- Carries 100 A from a line terminal to the cap of a drop-out fuse holder, and latches that cap.
- Datum: the M8 bolt axis at the top face of the insulator's upper lug. The lug, 30 mm wide, ends 26 mm in front and has a 6.3 mm hole 16 mm in front.
- Cap: a dome of 12.5 mm radius, 96 mm in front. It arrives from the front, must sink about 4 mm into a latch whose mouth is 28 mm below the datum, and must drag out with at most 125 N.
- A coil spring, 19 mm inside, presses down there with 60 N. A guide pin with a 4 mm tenon limits the free drop to 5.5 mm.
- Above lies a hood, 40 mm wide inside.
- Terminal: a steel tab, its rear face 24.5 mm behind, with a square-necked M8 stud 52.5 mm above the datum. The tab takes the conductor's drag.
- Outdoors, -40 to +40 °C, salt. 20,000 a year.

Every joint in a 100 A path is a place to heat up, so one strip runs from latch to terminal without a break.

- **Section:** 30 × 1.5 mm. At the 9 mm square holes 31.5 mm² remains, so 100 A gives 3.2 A/mm².
- **Spring duty:** making the 60 N itself would put 357 MPa into the strip on its 67 mm arm (4.0 N m on 11.25 mm³), and warm copper would relax. The coil spring presses, and the strip only flexes. Chromium copper keeps its temper better than plain copper.
- **Socket:** an embossed 45° cone, 5.5 mm deep and 18.5 mm at the mouth, takes the dome 4 mm deep. At a friction of 0.3 the pull starts at 60 × 1.3/0.7 = 111 N and rises with the spring, so the limit is to be tested. The cone's outside also centres the spring.
- **Front lip:** 30°, then 12°, so that the arriving cap lifts the strip gradually.
- **Making:** embossed, pierced and bent in a progressive die, then tinned against weather and silvered where the cap touches.

The part in build123d (millimetres):

```python
"""Contact strip. One conductor from the socket, under the hood and up the back of the tab to the terminal."""

from math import cos, radians, sin, tan
from build123d import *

TUBE_X, BOLT_X = -157, -61
BAR_T = 6
LUG_Z = 148
CORNER_R = 3
HOOD_T = 2
RIVET_X = -16
RIVET_HOLE = 6.3
STRIP_T, STRIP_W, STRIP_R, STRIP_DROP, STRIP_KNEE, SLOPE = 1.5, 30, 3, 28, -29, 32
RAMP_X, RAMP_L, RAMP_ANGLE, LIP_L, LIP_ANGLE = -109, 8, 12, 14, 30
SOCKET_D = 7.5
SOCKET_H = 5.5
TENON_HOLE = 4.1
UPPER_TAB_T = 4
TAB_X = 22.5
UPPER_TAB_H = 62
UPPER_STUD = 49
SQUARE_HOLE = 9
UP = (Align.CENTER, Align.CENTER, Align.MIN)


def go(start, length, angle):
    """The point that lies a length from start, at an angle above +x."""
    return start[0] + length * cos(radians(angle)), start[1] + length * sin(radians(angle))


LUG_OUT = LUG_Z + BAR_T / 2
HOOD_Z = LUG_OUT + STRIP_T
UPPER_TAB_Z = HOOD_Z + HOOD_T
SOCKET_X = TUBE_X - BOLT_X
RAMP_FOOT = RAMP_X, STRIP_T / 2 - STRIP_DROP
LIP_FOOT, STRIP_X = go(RAMP_FOOT, RAMP_L, 180 - RAMP_ANGLE), TAB_X + (UPPER_TAB_T + STRIP_T) / 2
STRIP_PATH = ((STRIP_X, UPPER_TAB_Z + UPPER_TAB_H - LUG_OUT), (STRIP_X, STRIP_T / 2), (STRIP_KNEE, STRIP_T / 2),
              (STRIP_KNEE - STRIP_DROP / tan(radians(SLOPE)), RAMP_FOOT[1]), RAMP_FOOT, LIP_FOOT, go(LIP_FOOT, LIP_L, 180 - LIP_ANGLE))


def bent(path, thickness, radius, width, corner=0):
    """A strip bent along a path, with the corners of its ends rounded."""
    with BuildPart() as strip:
        with BuildSketch(Plane.XZ):
            with BuildLine():
                FilletPolyline(*path, radius=radius + thickness / 2)
            trace(line_width=thickness)
        extrude(amount=width / 2, both=True)
        if corner:
            ends = [(x, y, z) for x, z in (path[0], path[-1]) for y in (-width / 2, width / 2)]
            fillet([strip.edges().sort_by_distance(end)[0] for end in ends], corner)
    return strip.part


with BuildPart() as strip:
    add(bent(STRIP_PATH, STRIP_T, STRIP_R, STRIP_W, CORNER_R))
    with Locations(Pos(0, 0, STRIP_T / 2), Location((STRIP_X, 0, UPPER_TAB_Z + UPPER_STUD - LUG_OUT), (0, 90, 0))):
        Box(SQUARE_HOLE, SQUARE_HOLE, STRIP_T, mode=Mode.SUBTRACT)
    with Locations((RIVET_X, 0)):
        Hole(RIVET_HOLE / 2)
    for level, mode in ((STRIP_T, Mode.ADD), (0, Mode.SUBTRACT)):  # the socket that latches the cap
        with Locations((SOCKET_X, 0, level - STRIP_DROP)):
            Cone(SOCKET_D / 2 + SOCKET_H, SOCKET_D / 2, SOCKET_H, align=UP, mode=mode)
    with Locations((SOCKET_X, 0)):
        Hole(TENON_HOLE / 2)

result = strip.part
```
